- Keeps a ring magnet on a pneumatic piston; clamped between piston and rod.
- Datum: the rod's shoulder, 9.97 mm across. From it a 6.96 mm pilot stands out 5 mm. The pilot must pass through this part and enter the piston's 7 mm recess, 3 mm deep, by 2 mm without bottoming.
- The piston's spigot, 16.8 mm across, bears on the other face. The magnet, 23 x 17 x 4, sits loose on the spigot.
- Runs in a 25 mm bore without touching it.
- Switches about 20 mm from the axis must sense the magnet.
- Load: 491 N of thrust through the part at 10 bar.
- Quantity: 3,000 a year, two per product.

The pilot is 5 mm long and must enter the piston by 2, so the disc is 3 mm thick. Its outside is 24.6 mm, which covers the magnet's full face and stays 0.2 mm off the bore all round.

The thrust passes through the ring between the rod's shoulder and the hole's lead-in, about 30 mm²: 491 / 30 = 16 MPa. Aluminium 6061-T6 takes that with ample room for the thread's clamping force, and it does not draw the magnet's field away from the switches as a steel disc would.

The piece is turned from bar. The 7 mm hole centres it on the pilot. A 0.4 mm lead-in at the hole and a matching bevel on the rim are both on the rod's side.

CAD program (CadQuery, mm):

```python
"""Piston disc."""

import cadquery as cq

LEAD = 0.4  # lead-in of seats and holes
BORE_D = 25
PILOT_D = 7
PISTON_D = BORE_D - 0.4
DISC_T = 3

disc = (
    cq.Workplane("XY")
    .circle(PISTON_D / 2)
    .circle(PILOT_D / 2)
    .extrude(DISC_T)
    .faces("<Z")
    .edges()
    .chamfer(LEAD)
)

result = disc
```
